Welding current leaves a turning plate through two carbon brushes that press up against a copper ring. Each brush needs a guide that also insulates it from the earthed frame.

Heights are from the top of the frame's 10 mm steel web. The ring's face is at 121 mm. The brush is 31.85 mm in diameter and 50 mm long. Its spring, 30 mm outside, is 40 mm long when fitted and 58 mm free, and presses with about 70 N. Under each brush the web has a 30 mm hole for the cable and two M6 threads 64 mm apart. The two brushes stand 88 mm apart. Screw heads on the ring hang down to 118 mm.

Each brush carries 175 A, in copper dust. 300 a year.

Insulation, heat from the brush and a good sliding bore point to phenolic laminate. It is turned from rod, as moulding isn't worth a tool for 300 a year.

The guide is a tube 48 mm outside with a 32 mm bore, so 8 mm of laminate surrounds the brush, which slides with 0.15 mm of play. The tube is 106 mm high. It holds 35 mm of the new brush's length, and its top stays 12 mm below the turning screw heads.

Brush and spring take up 90 of the 121 mm, so the bore narrows to 22 mm at height 31 to seat the spring. The cable goes down through that smaller bore and the web's hole.

The foot is a flange 80 mm across and 12 mm thick, with two 6.6 mm holes. It leaves 8 mm to its neighbour. After 8 mm of wear the spring still presses with about 70 × 10 / 18 = 39 N.

The model, in build123d:

```python
"""Brush holder."""

import math
from collections import namedtuple
from build123d import *

X, Y, Z, ORIGIN = Vector(1, 0, 0), Vector(0, 1, 0), Vector(0, 0, 1), Vector(0, 0, 0)
CUT = Mode.SUBTRACT
PLATE_Z = 240
LEAD_IN = 0.5
CLEARANCE = {2.5: 2.9, 3: 3.4, 4: 4.5, 5: 5.5, 6: 6.6, 8: 9, 10: 11, 12: 13.5, 16: 17.5}  # ISO 273 medium
COUNTERBORE = {3: 6, 4: 8, 5: 10, 6: 11, 8: 15, 10: 18, 12: 20, 16: 30}
CRADLE_TOP = 99
PLATE_T = 15
BRUSH_D = 32
BRUSH_L = 50
BRUSH_SPRING_L = 40
COLLECTOR = (296, 400, 5)
Drilled = namedtuple("Drilled", "at out d depth tap tap_depth flat ream", defaults=(0, 0, False, False))


def facing(at, out, angle=0):
    """The plane through a point with that normal, turned about it by angle."""
    out = Vector(out).normalized()
    across = Y if abs(out.X) > 0.99 else (X - out * out.X).normalized()
    return Plane(Vector(at), x_dir=across.rotate(Axis(ORIGIN, out), angle), z_dir=out)


def toward(at, out, angle=0):
    return facing(at, out, angle).location


def grid(centre, out, w, h):
    """The corners of a rectangle, or the ends of a line if a side is 0."""
    plane = facing(centre, out)
    return [plane.from_local_coords(p) for p in sorted({(a * w / 2, b * h / 2) for a in (-1, 1) for b in (-1, 1)})]


def outline(corners):
    """A face from corners (x, y) or (x, y, radius)."""
    points, ends, edges = [Vector(*c[:2]) for c in corners], [], []
    for k, corner in enumerate(corners):
        here = points[k]
        back, on = (points[k - 1] - here).normalized(), (points[(k + 1) % len(points)] - here).normalized()
        radius, half = corner[2] if len(corner) > 2 else 0, math.radians(back.get_angle(on)) / 2
        middle = here + (back + on).normalized() * (radius / math.sin(half) - radius) if radius else None
        ends.append((here + back * (radius / math.tan(half)), middle, here + on * (radius / math.tan(half))))
    for k, (start, middle, end) in enumerate(ends):
        if (start - ends[k - 1][2]).length > 1e-6:
            edges.append(Edge.make_line(ends[k - 1][2], start))
        if middle is not None:
            edges.append(Edge.make_three_point_arc(start, middle, end))
    face = Face(Wire(edges))
    return face if face.normal_at().Z > 0 else -face


def eased(profile, chamfer_by=LEAD_IN):
    """A turned profile (r, z) with a lead-in chamfer on each square outside corner."""
    points, out = [Vector(*p) for p in profile], []
    sense = sum(points[k - 1].cross(p).Z for k, p in enumerate(points))
    for k, p in enumerate(points):
        a, b = p - points[k - 1], points[(k + 1) % len(points)] - p
        if p.X > 0 and a.cross(b).Z * sense > 0 and abs(a.dot(b)) < 1e-6 and min(a.length, b.length) > 2.2 * chamfer_by:
            out += [p - a.normalized() * chamfer_by, p + b.normalized() * chamfer_by]
        else:
            out.append(p)
    return [(p.X, p.Y) for p in out]


def stepped(outside, inside=(), start=0, chamfer_by=LEAD_IN):
    """A turned profile from steps (diameter, z where it ends), outside and inside."""
    def line(steps):
        return [p for (d, z), before in zip(steps, [start] + [s[1] for s in steps]) for p in ((d / 2, before), (d / 2, z))]
    return eased(line(outside) + line(inside or [(0, outside[-1][1])])[::-1], chamfer_by)


def turned(profile, at=ORIGIN, way=Z, mode=Mode.ADD):
    """Revolves a profile (r, z) about a line."""
    revolve(toward(at, way) * (Plane.XZ * outline(profile)), Axis(Vector(at), way), mode=mode)


def plain(points, out, d, depth):
    """Flat-bottomed or through holes."""
    return [Drilled(Vector(p), out, d, depth, flat=True) for p in points]


def clear(points, out, m, depth, sink=0):
    """Clearance holes for a screw size, counterbored sink deep."""
    return (plain(points, out, COUNTERBORE[m], sink) if sink else []) + [Drilled(Vector(p), out, CLEARANCE[m], depth) for p in points]


def drill(holes):
    """Cuts holes; threads stand at their major diameter."""
    for wide in sorted({h.d for h in holes}, reverse=True):
        tools = []
        for h in (h for h in holes if h.d == wide):
            r, point = h.d / 2, 0 if h.flat else 0.3 * h.d
            mouth = [(h.tap / 2, 0), (h.tap / 2, -h.tap_depth), (r, -h.tap_depth)] if h.tap else [(r, 0)]
            tools.append(toward(h.at, h.out) * Solid.revolve(Plane.XZ * outline([(0, 0), *mouth, (r, -h.depth), (0, -h.depth - point)]), 360, Axis.Z))
        add(tools, mode=CUT)


BRUSH_Z = PLATE_Z - PLATE_T - COLLECTOR[2] - BRUSH_L
BRUSH_HOLDER_L = 106
BRUSH_HOLDER_PROFILE = stepped([(80, 12), (48, BRUSH_HOLDER_L)], [(22, BRUSH_Z - BRUSH_SPRING_L - CRADLE_TOP), (BRUSH_D, BRUSH_HOLDER_L)])
BRUSH_HOLDER_HOLES = clear(grid(ORIGIN, -Z, 0, 64), -Z, 6, 12)
profile = BRUSH_HOLDER_PROFILE
holes = BRUSH_HOLDER_HOLES

with BuildPart() as part:
    turned(profile)
    drill(holes)

result = part.part
```
